The base of a palletizing robot needs a long member on its left and another on its right, to carry the robot's column to the feet. We build 200 bases a year, so 400 members.

Measure from the member's rear end, where a 3 mm steel plate closes the base. The front end meets the steel wall of a cross box at 1,537 mm. Three steel cross members, 100 wide and 200 high, butt against the inner side, centred at 329, 667 and 1,087 mm. A 3 mm deck lies on top, 207 mm above the floor at its underside. Its M6 screws come down on the member's centre line at 77, 547, 1,007 and 1,477 mm. Stay at least 5 mm off the floor.

The column stands at 877 mm. With the arm out to one side, a single member takes 4.4 kN there. The hall is dry and dusty.

The load sits near mid-span: 4,400 × 877 × 660 / 1,537 gives 1.66 kNm. A hollow section of 100 x 200 x 4 mm has a section modulus of about 120,000 mm³, so it sees 14 MPa and sags little more than 0.1 mm. Stiffness under a robot matters more than strength, and a closed section also resists twist from the cross members.

The 200 mm height matches those members, so their full ends can be welded on, and leaves 7 mm to the floor. S235 welds without special care.

The piece is sawn to 1,537 mm and drilled in a jig. A 4 mm wall gives an M6 screw only four threads, and no hand reaches a nut inside. So the four deck positions get 9 mm holes for rivet nuts. Everything else is welded and needs no holes.

The model, in OpenSCAD:

```openscad
// Side beam. Z runs forward from its rear end, and Y points up from the middle of its section.

$fn = 96;
eps = 0.01;

DECK_Z = 210;
DECK_T = 3;
FLOOR_GAP = 7;
BASE_REAR = -880;
CROSS_X = 660;
BEAM_W = 100;
BEAM_WALL = 4;
BEAM_H = DECK_Z - DECK_T - FLOOR_GAP;
RIVET_NUT_D = 9;  // M6

SIDE_BEAM_L = CROSS_X - BASE_REAR - DECK_T;
DECK_SCREW_X = [-800, -330, 130, 600];

module rounded_rectangle(w, h, r) {
    offset(r = r)
        square([w - 2 * r, h - 2 * r], center = true);
}

module box_section(w, h, wall) {
    difference() {
        rounded_rectangle(w, h, 2 * wall);
        rounded_rectangle(w - 2 * wall, h - 2 * wall, wall);
    }
}

module side_beam_holes() {
    for (x = DECK_SCREW_X)
        translate([0, BEAM_H / 2 - BEAM_WALL - eps, x - BASE_REAR - DECK_T])
            rotate([-90, 0, 0])
                cylinder(d = RIVET_NUT_D, h = BEAM_WALL + 2 * eps);
}

difference() {
    linear_extrude(height = SIDE_BEAM_L)
        box_section(BEAM_W, BEAM_H, BEAM_WALL);
    side_beam_holes();
}
```
